Please design the body of a servo motor. It joins two end brackets whose seats are 138 mm apart. Datum: rear end face and motor axis, with y toward the connectors.

- Steel stator, 166 mm diameter, from 23 to 119 mm; it must not turn under 120 N m. A 6 mm pin can enter its notch on +y at 46 mm.
- Bracket spigots, 6 mm long, sealed by O-rings: 167 mm front, 164 mm rear.
- Four M8 tie bolts pass on a 184 mm circle, at 60° from x and every 90°.
- M12 mounting bolts with 24 mm washers, on a 200 mm circle at 45°, need access from behind.
- On +y: a connector housing, 62 × 56 mm, centred at 30 mm, earthed through its foot. Four M4 screws at 53 × 40 mm, a 16 mm lead hole at 14.5 mm, an M5 earth screw at x = 23, height 33 mm.

Outline 176 mm square, 95 °C, watertight, 5,000 a year.

Everything but the seats and side holes runs straight through, so I extrude 6063-T6 and saw it. The section brings the outline, a 162 mm bore and 9 mm bolt passages. There are eight of these, mirrored, and four stay empty. Corner reliefs keep 12.5 mm from each M12 centre, enough for the washer.

The bore is turned in steps that shrink from front to rear: 167, 165.9 and 164 mm. One chucking therefore reaches all three, and the last step is the stator's stop. At the front seat, the wall behind the reliefs is 4.0 mm.

The stator fit is 0.1 mm tight. At 95 °C aluminium outgrows steel by 0.14 mm here, so the shrink fit alone would end 0.04 mm loose. The frame therefore goes on over heat-resistant retaining compound, which carries the torque: 120 N m puts only about 0.03 N/mm² on the bond. A 5.97 mm hole takes the pin, as a back-up key. Alone, the pin would press with 1.5 kN along one line on a few of the stator's thin sheets, and dent them.

On +y I mill a flat 0.3 mm deep, which gives the housing bare metal. Its M4 holes are blind, 7.1 mm deep, and keep about 1.4 mm to the bore, so water cannot follow the screws.

CAD program (build123d, mm):

```python
"""Frame."""

import math
from build123d import *

FLANGE = 176
TIE_PCD = 184
TIE_ANGLE = 60
TIE_HOLE = 9
FRAME_AT, FRAME_L = 20, 138
FLAT_W, FLAT_EDGE_R, RELIEF_R, SIDE_ARM_W, SIDE_CORNERS = 110, 2, 8, 116, 166
SIDE_FLAT_W = 94  # between the bevels of the left and the right arm
RELIEF_ACROSS = 175  # over the floors of the corner reliefs
GROOVE_FROM_EDGE, GROOVE_PITCH, GROOVES, GROOVE_W, GROOVE_DEEP, GROOVE_R = 6, 8, 3, 4, 2, 0.5
FRAME_HOLE = TIE_HOLE
FRONT_SPIGOT_D = 167
REAR_SPIGOT_D = 164
SPIGOT_SEAT_L = 6.5
REAR_AT = FRAME_AT + FRAME_L
BLIND_THREAD = 6
BLIND_DRILL = 3.3
BLIND_DEEP = 7.1
LEAD = 0.5
SHEET_T = 0.5
SHEETS = 192
STACK_AT = 39
STATOR_OD = 166
STATOR_TIGHT = 0.1
PIN_HOLE = 5.97
PIN_AT = 112
STATOR_SEAT_D, STACK_L = STATOR_OD - STATOR_TIGHT, SHEETS * SHEET_T
STACK_END_AT = STACK_AT + STACK_L
BOX_AT = 128
BOX_SCREWS = (53, 40)
SEAT_W = 66
SEAT_FROM_AT = 98
SEAT_DEEP = 0.3
SEAT_R = 8
EARTH_X = 23
EARTH_AT = 125
WINDOW_D = 16
WINDOW_AT = 143.5
SEAT_Y = FLANGE / 2 - SEAT_DEEP


def polar(r, degrees):
    return r * math.cos(math.radians(degrees)), r * math.sin(math.radians(degrees))


def turned_by(point, degrees):
    c, s = polar(1, degrees)
    return (point[0] * c - point[1] * s, point[0] * s + point[1] * c, *point[2:])


def outline(points, plane=Plane.XZ):
    """A closed sketch through points (u, v); a third number rounds that corner."""
    with BuildSketch() as sketch:
        with BuildLine():
            Polyline(*[p[:2] for p in points], close=True)
        make_face()
        for radius in {p[2] for p in points if len(p) > 2}:
            corners = [Vector(p[:2]) for p in points if len(p) > 2 and p[2] == radius]
            fillet([v for v in sketch.vertices() if any((Vector(v) - c).length < 1e-4 for c in corners)], radius)
    face = sketch.sketch.face()
    return plane * (face if face.normal_at().Z > 0 else -face)


def corners(across, along=None):
    return [(x * across / 2, y * (along or across) / 2) for x, y in ((1, 1), (-1, 1), (-1, -1), (1, -1))]


TIE_PLACES = [polar(TIE_PCD / 2, TIE_ANGLE + 90 * k) for k in range(4)]
SPARE_PLACES = [(y, x) for x, y in TIE_PLACES]
RELIEF = [(RELIEF_ACROSS / math.sqrt(2) - SIDE_ARM_W / 2, SIDE_ARM_W / 2, RELIEF_R), (FLAT_W / 2, RELIEF_ACROSS / math.sqrt(2) - FLAT_W / 2, RELIEF_R)]


def flat_points(width, grooves):
    """One flat of the frame, on +x, with so many grooves near each edge."""
    side, half = FLANGE / 2, width / 2
    middles = sorted(s * (half - GROOVE_FROM_EDGE - k * GROOVE_PITCH) for s in (-1, 1) for k in range(grooves))
    cuts = [(side - deep, y + s * GROOVE_W / 2, GROOVE_R) for y in middles for deep, s in ((0, -1), (GROOVE_DEEP, -1), (GROOVE_DEEP, 1), (0, 1))]
    return [(side, -half, FLAT_EDGE_R), *cuts, (side, half, FLAT_EDGE_R)]


def frame_points(grooves):
    """The frame's outside: four flats, with a relief for a mounting bolt between each two."""
    corner = [(SIDE_CORNERS / 2, SIDE_ARM_W / 2, FLAT_EDGE_R), *RELIEF]
    half = [*flat_points(SIDE_FLAT_W, grooves), *corner, *(turned_by(p, 90) for p in flat_points(FLAT_W, grooves)), *((-x, y, r) for x, y, r in corner[::-1])]
    return half + [turned_by(p, 180) for p in half]


def frame_bore_points():
    """The frame's turned inside, from its front end to its rear end: the seats of front spigot, stator and rear spigot."""
    front, fit, rear, shoulder = FRONT_SPIGOT_D / 2, STATOR_SEAT_D / 2, REAR_SPIGOT_D / 2, REAR_AT - STACK_END_AT
    return [(front + 0.4, FRAME_L), (front, FRAME_L - 1), (front, FRAME_L - SPIGOT_SEAT_L), (fit, FRAME_L - SPIGOT_SEAT_L - 1.5),
            (fit, shoulder), (rear, shoulder), (rear, 1), (rear + 0.4, 0)]


BOX_PLACES, EARTH_HOLE = [(x, REAR_AT - BOX_AT + z) for x, z in corners(*BOX_SCREWS)], (EARTH_X, REAR_AT - EARTH_AT)

seat = Plane.XZ.offset(-SEAT_Y)
with BuildPart() as frame:
    extrude(outline(frame_points(GROOVES), Plane.XY), amount=FRAME_L)
    with Locations(*TIE_PLACES, *SPARE_PLACES):
        Hole(FRAME_HOLE / 2)
    revolve(outline([(0, FRAME_L), *frame_bore_points(), (0, 0)]), Axis.Z, mode=Mode.SUBTRACT)
    with BuildSketch(seat):  # the housing's seat runs out at the rear end
        RectangleRounded(SEAT_W, 2 * (REAR_AT - SEAT_FROM_AT), SEAT_R)
    extrude(amount=-SEAT_DEEP, mode=Mode.SUBTRACT)
    with BuildSketch(seat):  # phase leads, locking pin and M5 for the earth lead, all under the housing
        for place, d in (((0, REAR_AT - WINDOW_AT), WINDOW_D), ((0, REAR_AT - PIN_AT), PIN_HOLE), (EARTH_HOLE, 5)):
            with Locations(place):
                Circle(d / 2)
    extrude(amount=15, mode=Mode.SUBTRACT)
    chamfer(frame.edges().filter_by(GeomType.CIRCLE).filter_by(Plane.XZ).filter_by(lambda e: e.is_closed and abs(2 * e.radius - WINDOW_D) < 1e-4), LEAD)
    for d, deep in ((4, BLIND_THREAD), (BLIND_DRILL, BLIND_DEEP)):
        with BuildSketch(seat):
            with Locations(*BOX_PLACES):
                Circle(d / 2)
        extrude(amount=deep, mode=Mode.SUBTRACT)

result = frame.part
```
